Two a year are needed of the cross wall between the nose and the midbody of a deep-sea survey vehicle; it joins titanium side plates whose inner faces lie 210 mm either side of centre, from a floor at 270 mm above the keel up to 975 mm. From ahead it meets a deck 380 mm wide at 756 to 766 mm and a 10 mm central upright at 270 to 501 and 720 to 756 mm, which bring in a 3,000 N upward pull acting 877 mm ahead. It must let through a motor with an 88 mm flange centred at 666 mm, hoses 66 mm off centre at 557 mm, and cables within 65 mm of centre at 315 to 350 and 795 to 830 mm, and carry a 1.35 kg anode on M6 screws 178 mm to port at 880 mm and 134 mm to port at 760 mm, bare in sea water.

The wall stands bare in sea water and joins titanium, so it is grade 2 titanium too, and can be welded in. It is flat, so a laser cuts it from 10 mm plate, 420 × 705 mm.

Three windows 220 mm wide let motor, hoses and cables through, at 300 to 460, 511 to 725 and 775 to 940 mm. The bars between them are about 50 mm high; the deck lands on the upper one and the upright on both, though its edge is free across the lowest window.

The nose pull arrives as 3,000 × 0.877 = 2.6 kN m. Over the 0.5 m between deck and floor that is 5.3 kN. The deck reaches 80 mm past the windows on each side, so its force enters the 100 mm strips beside them, close to the side plates. Window corners have a 25 mm radius. The anode's two holes are tapped M6 in the port strip. The lower one lies behind the deck's edge, 1 mm from its lower corner, where the weld would run into a thread cut beforehand. So the laser leaves that hole out; once the deck is welded on, it is drilled 5 mm, 13 mm deep, from the aft face, where the anode sits, and tapped M6, 10 mm deep. The thread takes the wall's full thickness, and the drill ends 3 mm inside the deck's edge. The model shows the wall finished, with both holes at the thread's diameter.

The model, in OpenSCAD:

```openscad
// Bow frame.

$fn = 96;

BOW_JOINT = 735;
BILGE = 270;
SHOULDER = 975;
PLATE = 10;
FRAME_Y = 220;  // outer face of the side plates
INNER_Y = FRAME_Y - PLATE;
KEEL_Y = 110;
WINDOW_R = 25;
BOW_Z = 595;
BOX_Z = [-84, 110];
BLOCK_ANODE = [100, 60, 30];
BOW_ANODE_AT = [-156, 820];  // y, z

SIDES = [-1, 1];

// A rectangle between the limits given on each axis.
module slab(u, v) {
    translate([u[0], v[0]])
        square([u[1] - u[0], v[1] - v[0]]);
}

// An opening through a plate, with round corners.
module window(u, v, radius = WINDOW_R) {
    offset(r = radius) offset(delta = -radius)
        slab(u, v);
}

// The two screw holes of a box or probe that stands at a place.
module foot_holes(at, size) {
    for (side = SIDES)
        translate(at + side * [-22, size[0] / 2 + 10])
            circle(d = 6);
}

// The profile is drawn in y and z, and extruded along x.
translate([BOW_JOINT, 0, 0])
    rotate([90, 0, 90])
        linear_extrude(PLATE)
            difference() {
                slab([-INNER_Y, INNER_Y], [BILGE, SHOULDER]);
                for (z = [[300, 460], [BOW_Z + BOX_Z[0], 725], [775, 940]])
                    window([-KEEL_Y, KEEL_Y], z);
                // Both are tapped M6. The laser leaves out the lower one, which is drilled and tapped once the deck is welded on
                foot_holes(BOW_ANODE_AT, BLOCK_ANODE);
            }
```
